Three studs hold each chuck to its D1-4 lathe spindle, so plan for 9,000 a year. Take the chuck's mounting face as datum.

On the chuck side, the hole is 16 mm for 8.5 deep, then threaded M10 × 1 to 26 deep. On the spindle side, a 15.875 mm shank enters a 16.7 mm hole, at least 32 mm deep. A cam there needs a hollow of 10 mm radius across the shank. The hollow's axis lies 17.5 mm out from the face and 13.94 mm from the stud's axis. The cam pulls with up to 10 kN, off centre.

The stud is set in depth by whole turns, and the fitter needs to see the right depth. A cap screw in the chuck then stops it turning. Its 10 mm head lies 2.5 to 8.5 mm below the face, centred 11.2 mm from the stud's axis, 7.8° anticlockwise from the hollow, seen from the spindle. Coolant gets in.

An off-centre pull adds bending to tension, and a brittle stud would snap. I choose toughness over hardness: 42CrMo4, turned and threaded from bar, milled, toughened and blackened.

The shank is 37 mm long. With 7 mm sunk in the chuck, 30 mm stands out, enough to reach past the cam. The counterbore is 1.5 mm deeper than that, so the stud can go in another turn of 1 mm. A fine turned line, 7 mm from the shoulder, is set flush with the face to show the right depth.

The thread is 17 mm long, with an 8.5 mm relief under the shoulder. That is the smallest section: 10 kN gives 176 MPa in direct tension, before bending.

The cam's hollow is 4 mm deep. A flute of 6 mm radius and 2 mm depth takes the cap screw's head with about 0.3 mm to spare, and so fixes the hollow's direction. It runs from the shoulder into the hollow and stops there, so the flank that the cam pulls on stays whole.

The part in build123d (millimetres):

```python
"""Camlock stud."""

from math import cos, radians, sin
from build123d import *

EDGE = 0.5
THREAD_RELIEF = 2
STUD_D = 15.875
STUD_L, STUD_SUNK, STUD_THREAD, STUD_THREAD_L = 37, 7, 10, 17
STUD_NECK_D, STUD_LINE_D, STUD_LINE_W = 8.5, 15.3, 0.5
SCALLOP_R, SCALLOP_AT, SCALLOP_DEPTH, FLUTE_R, FLUTE_DEPTH = 10, STUD_SUNK + 17.5, 4, 6, 2
CAM_ANGLE = 15.6  # about the spindle's axis, from each stud to the radial cam, which passes 11.1 beside it, and to its lock screw; the flute lies half of this from the hollow


def polar(r, angle):
    return r * cos(radians(angle)), r * sin(radians(angle))


FLUTE_AT = polar(STUD_D / 2 - FLUTE_DEPTH + FLUTE_R, -CAM_ANGLE / 2)
FROM_BASE = (Align.CENTER, Align.CENTER, Align.MIN)


def turned(profile):
    """A solid of revolution about z, from the (radius, z) corners of its section."""
    with BuildPart() as solid:
        with BuildSketch(Plane.XZ):
            Polygon(*profile, align=None)
        revolve(axis=Axis.Z)
    return solid.part


def groove(d, z, width):
    """The room of a groove that is turned down to d, from z upward."""
    return turned([(d / 2, z), (d, z), (d, z + width), (d / 2, z + width)])


def stud_outline():
    """The stud from its threaded tip to its free end, without the thread's relief; the shoulder lies at z = 0."""
    thread, shank = STUD_THREAD / 2, STUD_D / 2
    return [(thread - 1, STUD_THREAD_L), (thread, STUD_THREAD_L - 1), (thread, 0), (shank - EDGE, 0),
            (shank, -EDGE), (shank, 1 - STUD_L), (shank - 1, -STUD_L)]


blank = turned([(0, STUD_THREAD_L), *stud_outline(), (0, -STUD_L)])
with BuildPart() as stud:
    add(blank)
    add(groove(STUD_NECK_D, 0, THREAD_RELIEF), mode=Mode.SUBTRACT)
    add(groove(STUD_LINE_D, -STUD_SUNK, STUD_LINE_W), mode=Mode.SUBTRACT)  # this line is set flush with the chuck's mounting face
    with Locations((STUD_D / 2 - SCALLOP_DEPTH + SCALLOP_R, 0, -SCALLOP_AT)):  # seat of the spindle's cam, parallel to it
        Cylinder(SCALLOP_R, STUD_D, rotation=(90, 0, 0), mode=Mode.SUBTRACT)
    with Locations((*FLUTE_AT, -SCALLOP_AT)):  # takes the lock screw's head, and spares the flank that the cam pulls on
        Cylinder(FLUTE_R, SCALLOP_AT, align=FROM_BASE, mode=Mode.SUBTRACT)

result = stud.part
```
